This piece ties a lashing ratchet to the deck of a truck. It must seat on a ring of 18 mm bar and carry 25 kN, with 50 kN as the breaking load. At its other end it is joined for good to a steel sleeve, 22 mm outside and 53.2 mm long, that turns on a bolt. With the bolt's axis and mid-length as datum, the frame's cheeks stand 27 to 30 mm either side and are rounded to a 12 mm radius about the bolt; the bolt with its head and nut reaches 44 mm out and a radius of 9.2 mm. The hook must swing past all of these. It lives in road salt, the maker has no forge, and 100,000 a year are needed.

Without forging, the hook has to come from bent bar. One 12 mm bar of 23MnB4, bent from tip to tip, gives two claws and a closed eye. The eye's straight base lies 39 mm along the sleeve, which gives long welds. Beyond it the bar curves outward and keeps just clear of the cheeks' 12 mm radius. The legs then come together, 0.1 mm apart, to be welded to each other.

The claws' throat is 18.5 mm and opens to about 21 mm at the tip, so an 18 mm ring enters and seats with 0.5 mm to spare.

The pull runs from the bolt's axis through the centre of the claws' curve, so each claw carries 12.5 kN at a lever of 15.25 mm: 191 N m. With the curve's effect the inner fibre sees about 1,700 MPa. Hardened to 44 HRC it yields there locally at the rated load, and a proof test must show how much. At 50 kN each claw sees 381 N m. Steel of 44 HRC breaks at about 1,400 MPa but yields at about 1,250, and there the whole section bears only about 350 N m beside the tension. So the claws as drawn start to open before 50 kN and miss the breaking load. The bar must become 13 mm thick, with the same throat: each claw then sees 394 N m and bears about 448, and the eye still clears the cheeks. Breaking tests must show that it holds before the hook is released. A wider throat would lengthen the lever.

The bar is bent soft, with centreline radii of 12 mm or more, then welded, hardened, blasted clean and coated with zinc flake. Pickling or electroplating would bring hydrogen into steel of 44 HRC, and the loaded claws could crack without warning.

The model, in CadQuery:

```python
"""Hook."""

from math import cos, radians, sin, tan
import cadquery as cq

SLEEVE_D = 22
BAR_D, BASE_Y, EYE_BEND, SPREAD, NECK_BEND = 12, 19.5, 12, 48, 22
CLAW_GAP = 18.5  # seats on a lashing ring of 18 mm bar, EN 12640
CLAW_AT, CLAW_BEND, CLAW_TIP, TIP_CHAMFER = 72, 169, 13.7, 0.5
LEG_GAP = 0.1  # between the legs, before they are welded
BASE_X, CLAW_R = (SLEEVE_D + BAR_D) / 2, (CLAW_GAP + BAR_D) / 2


def ray(r, angle, side=0):
    """The point r along a ray from the origin, and side to the left of it."""
    c, s = cos(radians(angle)), sin(radians(angle))
    return r * c - side * s, r * s + side * c


def hook_line():
    """From the tip of one claw, round the eye, to the tip of the other."""
    leg_y = (BAR_D + LEG_GAP) / 2

    def flat(centre, r, angle):
        x, y = ray(r, angle)
        return cq.Vector(centre[0] + x, centre[1] + y, 0)

    def claw(angle, side=0):
        across, down = ray(CLAW_R, angle, side)
        return cq.Vector(CLAW_AT + across, leg_y, down - CLAW_R)

    eye = (BASE_X + EYE_BEND, BASE_Y)
    eye_end = flat(eye, EYE_BEND, 90 - SPREAD)
    drop = eye_end.y - leg_y - NECK_BEND * (1 - cos(radians(SPREAD)))
    neck_x = eye_end.x + drop / tan(radians(SPREAD)) + NECK_BEND * sin(radians(SPREAD))
    neck = (neck_x, leg_y + NECK_BEND)

    # straights and bends in turn, each bend with a point midway
    half = [
        claw(90 - CLAW_BEND, -CLAW_TIP),
        claw(90 - CLAW_BEND),
        claw(90 - CLAW_BEND / 2),
        cq.Vector(CLAW_AT, leg_y, 0),
        cq.Vector(neck_x, leg_y, 0),
        flat(neck, NECK_BEND, -90 - SPREAD / 2),
        flat(neck, NECK_BEND, -90 - SPREAD),
        eye_end,
        flat(eye, EYE_BEND, 180 - (90 + SPREAD) / 2),
        cq.Vector(BASE_X, BASE_Y, 0),
    ]
    pts = half + [cq.Vector(p.x, -p.y, p.z) for p in reversed(half)]

    edges = []
    for i in range(0, len(pts), 3):
        edges.append(cq.Edge.makeLine(pts[i], pts[i + 1]))
        if i + 3 < len(pts):
            edges.append(cq.Edge.makeThreePointArc(*pts[i + 1 : i + 4]))
    return cq.Wire.assembleEdges(edges), pts[0], pts[1] - pts[0]


line, start, direction = hook_line()
result = (
    cq.Workplane(cq.Plane(origin=start, xDir=(0, 1, 0), normal=direction))
    .circle(BAR_D / 2)
    .sweep(line, transition="transformed")
    .faces("%PLANE")
    .edges()
    .chamfer(TIP_CHAMFER)
)
```
